Between the inner frame of a furry walking toy and its stretchy coat lies a hard body shell in two halves; the right half is wanted, 100,000 a year, for indoor use. With x forward, y = 0 at the joint, the right side negative and z up (mm), the coat's inside runs from x -54 to 49.5, to y -29 and up to z 86.5. The shell holds the frame's 4 mm pegs at (x, z) (-14, 33) and (10, 63.5) from y -16.5 to -20.5, a tail lever's 3 mm stubs on the line y 0, z 68 at x -45.4 to -43.5 and -37.7 to -36.1, a 27 mm speaker at (-22.3, 68) that sounds outward, and a 20 by 16 oval neck at (22, 73), tilted 26.5 degrees forward, with a 24 by 20 flange under the shell's top wall; legs swing through the belly at z 25, there 4.1 mm thick from y -17.9 to -22, over x -39.6 to -24.4 and 20.4 to 41.6, beside a frame rail at y -17.55, where no 5 mm finger may enter. The left half meets the right one with 4.8 mm spigots, 1.2 mm long, at (42.5, 52), (-3, 75) and (-46, 55), and takes a 2.2 by 8 screw through each from the right.

Because the shell splits in the middle plane, closing it traps neck, tail stubs and frame pegs, and none of them needs a screw of its own. It is an ABS injection moulding with walls of 1.8 mm and 1 degree of draft, 0.6 on bulkheads, peg bores and sound holes, parted at its rim.

Two bulkheads carry half of each tail bearing, 3.2 mm across for the 3 mm stubs. Sockets of 4.15 mm take the frame's pegs. The speaker drops into a ring of 27.15 mm against a ledge at y -8.3, behind five holes that are 2.3 to 2.4 mm across in the wall. The ring only centres it; glue round its rim holds it in.

The outer rim of the leg slots lies at y -22.4, so the gap to the frame's rail is 4.85 mm and keeps the finger out.

Three posts take the screws to the left half. They are 7.2 mm tubes, cored out from outside to 4.8 mm, so that the 4.2 mm screw heads sink deep into the shell and the coat lies smooth over them.

The part in build123d (millimetres):

```python
"""Right trunk shell. It is drawn from y = 0 toward +y and mirrored to the right side at the end.

What stands under "if left", with its board and switch, belongs to the other half. The chassis is the frame, the rocker the tail lever.
"""

import bisect
import functools
import math
from build123d import *

SKIN = 2.0
BELLY = 25
TRUNK_OUTLINE = [(-56, 40), (-55.5, 55), (-52, 68), (-45, 77.5), (-37, 83), (-25, 86.5), (-10, 88.5), (6, 87.5), (25, 82), (41, 72), (49, 57), (51.5, 40), (51, 22), (41, 5), (-4, -1), (-46, 5), (-55.5, 22)]
TRUNK_HALF = 31
NECK_AT, NECK_TILT = (22, 0, 73), 26.5  # the slanted seat of the head on the trunk
RIM_Y = 22.4
FRONT_SLOT = (19.8, 42)
REAR_SLOT = (-42.4, -21.8)
TAIL_AXIS = 68
ROCKER_X = -41
ROCKER_STUB = 3
BULKHEADS = ((-45.2, -43.7), (-37.5, -36.1))
CHASSIS_HALF = 16.5
PEGS = [(-14, 33), (10, 63.5)]
PEG_D = 4
LEAD_SLOT = 1.1
SWITCH_CLIP = (-3, 49)
SHELL, DRAFT, PIN_DRAFT = 1.8, 1, 0.6
TRUNK_POSTS = [(42.5, 52), (-3, 75), (-46, 55)]
SCREW_D, SCREW_LENGTH, PILOT, BOSS_D, TUBE_D, SPIGOT, SCREW_SEAT = 2.2, 8, 1.85, 4.8, 7.2, 1.2, 3
BELLY_OPENING = [(-47.6, 0), (-47.4, 5.7), (-45.9, 5.9), (-45.6, 16.8), (REAR_SLOT[0], 16.8), (REAR_SLOT[0] + 0.2, RIM_Y), (REAR_SLOT[1] - 0.2, RIM_Y), (REAR_SLOT[1], 16.8),
                 (FRONT_SLOT[0], 16.8), (FRONT_SLOT[0] + 0.2, RIM_Y), (FRONT_SLOT[1], RIM_Y), (FRONT_SLOT[1] + 0.4, 8.2), (46.2, 8), (46.5, 0)]  # (x, y)
NECK_SIZE = (10, 8)
SPEAKER_AT = (-22.3, 68)
SPEAKER_D = 27
SPEAKER_FACE = 8.3
SOUND_HOLE, SOUND_HOLES = 2.6, [(-22.3, 62), (-26.8, 62), (-17.8, 62), (-22.3, 66.5), (-22.3, 57.5)]
BOARD_AT = (-22.5, 65.3)
BOARD_Y = 12
BOARD_HOLES = [(-9.5, -4), (9.5, 8)]
POWER_AT = (0, 20.1, 27.9)
POWER_SIZE = (12.8, 6.8, 6.4)
POWER_TRAVEL = 2.2
POWER_KNOB = 3.9
POWER_PITCH = 4.7
SEAT = dict(align=(Align.CENTER, Align.CENTER, Align.MIN))
CUT, ALL = Mode.SUBTRACT, Mode.INTERSECT


def sin(degrees):
    return math.sin(math.radians(degrees))


def cos(degrees):
    return math.cos(math.radians(degrees))


def tan(degrees):
    return math.tan(math.radians(degrees))


NECK = Plane(NECK_AT, x_dir=(cos(NECK_TILT), 0, -sin(NECK_TILT)), z_dir=(sin(NECK_TILT), 0, cos(NECK_TILT)))


def rod(at, d, y0, y1, draft=0):
    """A round pin or hole along y at (x, z), d across at y0; it narrows toward y1 by the draft."""
    plane, length = Plane((at[0], y0, at[1]), x_dir=(0.6, 0, 0.8), z_dir=(0, y1 - y0, 0)), abs(y1 - y0)
    return Solid.make_cone(d / 2, d / 2 - length * tan(draft), length, plane) if draft else Solid.make_cylinder(d / 2, length, plane)


def slab(points, y0, y1, draft=0):
    """A side outline drawn out from y0 to y1; it narrows on the way by the draft."""
    with BuildPart() as part:
        face = Face(Wire.make_polygon([(x, y0, z) for x, z in points]))
        extrude(face if face.normal_at().Y * (y1 - y0) > 0 else -face, abs(y1 - y0), taper=draft)
    return part.part


def corners(x0, x1, z0, z1):
    return [(x0, z0), (x1, z0), (x1, z1), (x0, z1)]


def rib(x0, x1, z0, z1, y0, y1):
    """A rib that has these sizes at its free edge, y0, and thickens toward the wall at y1."""
    more = (y1 - y0) * tan(PIN_DRAFT)
    return slab(corners(x0 - more, x1 + more, z0 - more, z1 + more), y1, y0, PIN_DRAFT)


def beyond(plane, offset=0, draft=DRAFT):
    """All that lies past a plane which runs along y; on the left half the plane leans in by the draft."""
    leaning = Plane(plane.origin + plane.z_dir * offset, x_dir=plane.x_dir, z_dir=plane.z_dir * cos(draft) + Vector(0, sin(draft), 0))
    return Solid.make_box(300, 300, 150, Plane((-150, -150, 0))).moved(leaning.location)


def under(plane):
    return Plane(plane.origin, x_dir=plane.x_dir, z_dir=-plane.z_dir)


def level(z):
    return Plane.XY.offset(z)


def left_side():
    return Solid.make_box(400, 100, 400, Plane((-200, 0, -200)))


class Form:
    """A plump body. Its side outline shrinks toward a centre as y runs out to half; plan and front say how full it is from above and from the front (2: an ellipse)."""

    def __init__(self, outline, centre, half, plan, front):
        self.curve = Edge.make_spline([Vector(x, 0, z) for x, z in outline], periodic=True)
        self.centre, self.half, self.plan, self.front = Vector(centre[0], 0, centre[1]), half, plan, front
        self.reach = sorted((math.atan2(p.Z, p.X), p.length) for p in self.outline(0, 360))

    @functools.cache
    def outline(self, inset, count):
        spots = [(self.curve.position_at(k / count), self.curve.tangent_at(k / count)) for k in range(count)]
        return [p - self.centre + Vector(t.Z, 0, -t.X) * inset for p, t in spots]

    def shrink(self, y):
        """The outline's scale in x and z at a share y of the half width, with draft from the middle plane."""
        return [(1 - y**n) ** (1 / n) * (1 - 0.025 * y) for n in (self.plan, self.front)]

    def section(self, latitude, inset, count):
        n = (self.plan + self.front) / 2
        y = sin(latitude) / (cos(latitude) ** n + sin(latitude) ** n) ** (1 / n)
        along, up = self.shrink(y)
        return [self.centre + Vector(p.X * along, y * (self.half - inset), p.Z * up) for p in self.outline(inset, count)]

    @functools.cache
    def solid(self, inset=0):
        """The left half, lofted through its sections, inset all round."""
        sections = [self.section(latitude, inset, 36) for latitude in range(0, 85, 6)]
        return Solid.make_loft([Wire([Edge.make_spline(s, periodic=True, parameters=list(range(37)))]) for s in sections])

    def holds(self, p, margin=0):
        y = abs(p.Y) / (self.half + margin)
        if y >= 1:
            return False
        along, up = self.shrink(y)
        x, z = (p.X - self.centre.X) / along, (p.Z - self.centre.Z) / up
        k = min(bisect.bisect(self.reach, (math.atan2(z, x), 0)), len(self.reach) - 1)
        return math.hypot(x, z) < self.reach[k][1] + margin

    @functools.cache
    def spots(self, step=0.7):
        """Points with their normals, close together all over the left half."""
        count, levels = round(self.curve.length / step), round(self.curve.length / 4 / step)
        rings = [self.section(89 * k / levels, 0, count) for k in range(levels + 1)]
        return [(p, (ring[k - 1] - ring[(k + 1) % count]).cross(below[k] - above[k]).normalized()) for below, ring, above in zip(rings, rings[1:], rings[2:]) for k, p in enumerate(ring)]


TRUNK = Form(TRUNK_OUTLINE, (-3, 40), TRUNK_HALF, 4.5, 2.7)


@functools.cache
def trunk_body(inset, floor):
    return TRUNK.solid(inset) - beyond(NECK, -inset) - beyond(under(level(floor)), draft=2.2)


def neck_oval(more, low, high, size=NECK_SIZE, ahead=0):
    """The left half of the neck's oval, made larger by more, between two heights over the neck's seat."""
    with BuildPart() as oval:
        with BuildSketch(NECK.offset(low)):
            with Locations((ahead, 0)):
                Ellipse(size[0] + more, size[1] + more)
        extrude(amount=high - low)
        add(left_side(), mode=ALL)
    return oval.part


def tail_slot():
    return slab(corners(ROCKER_X - 1.9, ROCKER_X + 1.9, TAIL_AXIS + 2, 90), 0, 6.2, 2.5)


def post_body(at, left, top):
    return rod(at, BOSS_D if left else TUBE_D, 0, top, -DRAFT)


def spigot(at):
    return rod(at, BOSS_D, 0, -SPIGOT, 4)


def post_holes_from_inside(at, left):
    """The pilot, or the spigot's seat and the screw's clearance hole."""
    if left:
        return [rod(at, PILOT, -SPIGOT, SCREW_LENGTH - SCREW_SEAT + 1.5, PIN_DRAFT)]
    return [rod(at, BOSS_D + 0.12, 0, SPIGOT, 2), rod(at, SCREW_D + 0.3, SPIGOT, SCREW_SEAT)]


def post_hole_from_outside(at, left, top):
    """The boss is cored out; the tube takes the screw's head and the driver."""
    return rod(at, 2.4, SCREW_LENGTH - SCREW_SEAT + 2.8, top, -DRAFT) if left else rod(at, BOSS_D, SCREW_SEAT, top, -DRAFT)


def board_point(x, y):
    return BOARD_AT[0] + x, BOARD_AT[1] + y


@functools.cache
def trunk_outside(left):
    with BuildPart() as part:
        add(trunk_body(SKIN, BELLY))
        add([post_hole_from_outside(at, left, TRUNK_HALF) for at in TRUNK_POSTS], mode=CUT)
        if left:
            add([spigot(at) for at in TRUNK_POSTS])
    return part.part


@functools.cache
def trunk_inside(left):
    with BuildPart() as room:
        add(trunk_body(SKIN + SHELL, BELLY + SHELL))
        add([post_body(at, left, TRUNK_HALF) for at in TRUNK_POSTS], mode=CUT)
        for at in PEGS:  # sockets for the chassis
            add(rod(at, PEG_D + 2.7, CHASSIS_HALF + 0.1, TRUNK_HALF, -DRAFT) - rod(at, PEG_D + 0.15, CHASSIS_HALF, TRUNK_HALF, PIN_DRAFT), mode=CUT)
            add(rod(at, PEG_D + 1.1, CHASSIS_HALF, CHASSIS_HALF + 0.6, 45))
        for x0, x1 in BULKHEADS:  # bearings of the tail rocker
            add(rib(x0, x1, TAIL_AXIS - 5, 90, 0, 24), mode=CUT)
        if left:
            for hole in BOARD_HOLES:
                add(rod(board_point(*hole), BOSS_D, BOARD_Y, TRUNK_HALF, -DRAFT) - rod(board_point(*hole), PILOT, BOARD_Y, BOARD_Y + SCREW_LENGTH + 0.5, PIN_DRAFT), mode=CUT)
            (x, y, z), (length, width, height) = POWER_AT, POWER_SIZE  # pocket of the power switch, with slots for its knob and pins; hot melt holds it until the chassis shuts it in
            add(rib(x - length / 2 - 1.6, x + length / 2 + 1.6, BELLY, z + height + 1.6, CHASSIS_HALF + 0.4, TRUNK_HALF), mode=CUT)
            add(slab(corners(x - length / 2 - 0.2, x + length / 2 + 0.2, z - 0.1, z + height + 0.2), CHASSIS_HALF, y + width / 2 + 0.15, PIN_DRAFT))
            add(slab(corners(x - length / 2 + 0.9, x + length / 2 - 0.9, z + 0.2, z + height - 0.3), y, y + width / 2 + 2.6, PIN_DRAFT))
            add(slab(corners(x - (POWER_KNOB + POWER_TRAVEL) / 2 - 0.5, x + (POWER_KNOB + POWER_TRAVEL) / 2 + 0.5, BELLY - 1, z + 1), CHASSIS_HALF, y + POWER_KNOB / 2 + 0.4, 2.5))
            add(slab(corners(x - POWER_PITCH - 1, x + POWER_PITCH + 1, z + height - 1, z + height + 3), CHASSIS_HALF, y + 1, PIN_DRAFT))
            x, z = SWITCH_CLIP  # a fork that keeps the switch's leads off the side link
            add([rib(x + side - 0.65, x + side + 0.65, z - 0.8, z + 0.8, RIM_Y - 1, TRUNK_HALF) for side in (-LEAD_SLOT / 2 - 0.7, LEAD_SLOT / 2 + 0.7)], mode=CUT)
        else:  # the speaker's seat, cut away in front to clear the frame
            seat = rod(SPEAKER_AT, SPEAKER_D + 2.8, SPEAKER_FACE - 2, TRUNK_HALF, -DRAFT) - rod(SPEAKER_AT, SPEAKER_D + 0.15, SPEAKER_FACE, 0, -DRAFT) - rod(SPEAKER_AT, SPEAKER_D - 1.6, SPEAKER_FACE, TRUNK_HALF, DRAFT)
            add(seat - slab(corners(-11.5, 0, 56, 70.5), 0, CHASSIS_HALF + 0.8, DRAFT), mode=CUT)
            add([rod(at, SOUND_HOLE, 15, TRUNK_HALF, PIN_DRAFT) for at in SOUND_HOLES])
        with BuildSketch(level(BELLY - 1)):
            Polygon(*BELLY_OPENING, align=None)
        extrude(amount=SHELL + 2.2, dir=(0, 0, 1))
        with Locations(Plane((BULKHEADS[0][0] - 0.6, 0, TAIL_AXIS), z_dir=(1, 0, 0))):
            Cylinder(ROCKER_STUB / 2 + 0.1, BULKHEADS[1][1] - BULKHEADS[0][0] + 1, **SEAT)
        add(neck_oval(0.15, -SKIN - SHELL - 1, 0))
        add(tail_slot())
        add(left_side(), mode=ALL)
        add([hole for at in TRUNK_POSTS for hole in post_holes_from_inside(at, left)])
    return room.part


outside = trunk_outside
inside = trunk_inside
left = False

with BuildPart() as half:
    add(outside(left))
    add(inside(left), mode=CUT)
    if not left:
        mirror(about=Plane.XZ, mode=Mode.REPLACE)

result = half.part
```
